- A stand that lifts a tactile shaker off the floor plate of a driving simulator and passes its vibration into the plate.
- Datum: the plate's top face, under the shaker's centre. The shaker's flange lies 60 mm above it.
- Flange: 120 mm square, 5 mm thick, four 6.6 mm holes on a 100 mm square. The shaker weighs 1.9 kg.
- M6 threads can be put in the floor plate wherever the stand needs them, but only screwed from above.
- Floor space: 220 × 160 mm.
- The stand must not resonate in the shaker's working band, up to about 100 Hz.
- 50 a year, used indoors.

A solid block would be stiff but heavy, and four pillars would sway. I bend a hat section from one strip of 3 mm 5052 aluminium, which takes a 4 mm inside radius, and anodise it.

The top is 140 mm wide and the strip 140 mm deep, so the 120 mm flange lies fully on it. Feet 30 mm long turn outward, with holes 18 mm outside the walls, where a key reaches them from above. The footprint is 200 × 140 mm. The open ends let a spanner in to the nuts under the flange.

Sideways, the two walls act as leaves 57 mm high and 140 mm wide. Together they give about 2,900 N/mm, which puts 1.9 kg near 195 Hz. The shaker's height above the top lowers that, so it needs a test. The feet are bent first, and the two top bends last.

The part in build123d (millimetres):

```python
"""Shaker bridge."""

import math
from build123d import *

CORNER_R = 3
FAR_HOLE = 18
CLEAR = {3: 3.4, 4: 4.5, 5: 5.5, 6: 6.6, 8: 9}
SHAKER_PITCH = 100
BRIDGE_W, BRIDGE_H, BRIDGE_FOOT, BRIDGE_T, BRIDGE_R = 140, 60, 30, 3, 4
BRIDGE_SCREW = BRIDGE_W / 2 + FAR_HOLE
UP = (Align.CENTER, Align.CENTER, Align.MIN)
SIDES = (-1, 1)


def four(x, y, at=(0, 0)):
    return [(at[0] + i * x, at[1] + j * y) for i in SIDES for j in SIDES]


def strip_section(path, thickness, radius):
    """The edge of a strip that is bent to a path of (x, z) corners on its middle line."""
    points = [Vector(*p) for p in path]
    ways = [(b - a).normalized() for a, b in zip(points, points[1:])]
    left = [Vector(-w.Y, w.X) for w in ways]
    shifts = [left[0], *((a + b) / (1 + a.dot(b)) for a, b in zip(left, left[1:])), left[-1]]
    turns = [0, *(math.copysign(1, a.cross(b).Z) for a, b in zip(ways, ways[1:])), 0]
    corners = [(p + shift * s * thickness / 2, s * turn) for s in SIDES for p, shift, turn in list(zip(points, shifts, turns))[::-s]]
    with BuildSketch(Plane.XZ) as edge:
        Polygon(*[p for p, _ in corners], align=None)
        for p, inside in corners:
            if inside:
                fillet(edge.vertices().sort_by_distance(p)[0], radius if inside > 0 else radius + thickness)
    return edge.sketch


BRIDGE_PATH = [(s * x, z) for s in SIDES for x, z in [((BRIDGE_W - BRIDGE_T) / 2, BRIDGE_H - BRIDGE_T / 2), ((BRIDGE_W - BRIDGE_T) / 2, BRIDGE_T / 2), (BRIDGE_W / 2 + BRIDGE_FOOT, BRIDGE_T / 2)][::s]]

with BuildPart() as bridge:
    extrude(strip_section(BRIDGE_PATH, BRIDGE_T, BRIDGE_R), BRIDGE_W / 2, both=True)
    ends = bridge.edges().filter_by(Axis.Z).group_by(Axis.X)
    fillet(ends[0] + ends[-1], CORNER_R)
    with Locations(*four(BRIDGE_SCREW, SHAKER_PITCH / 2), *four(SHAKER_PITCH / 2, SHAKER_PITCH / 2)):
        Cylinder(CLEAR[6] / 2, BRIDGE_H, align=UP, mode=Mode.SUBTRACT)

result = bridge.part
```
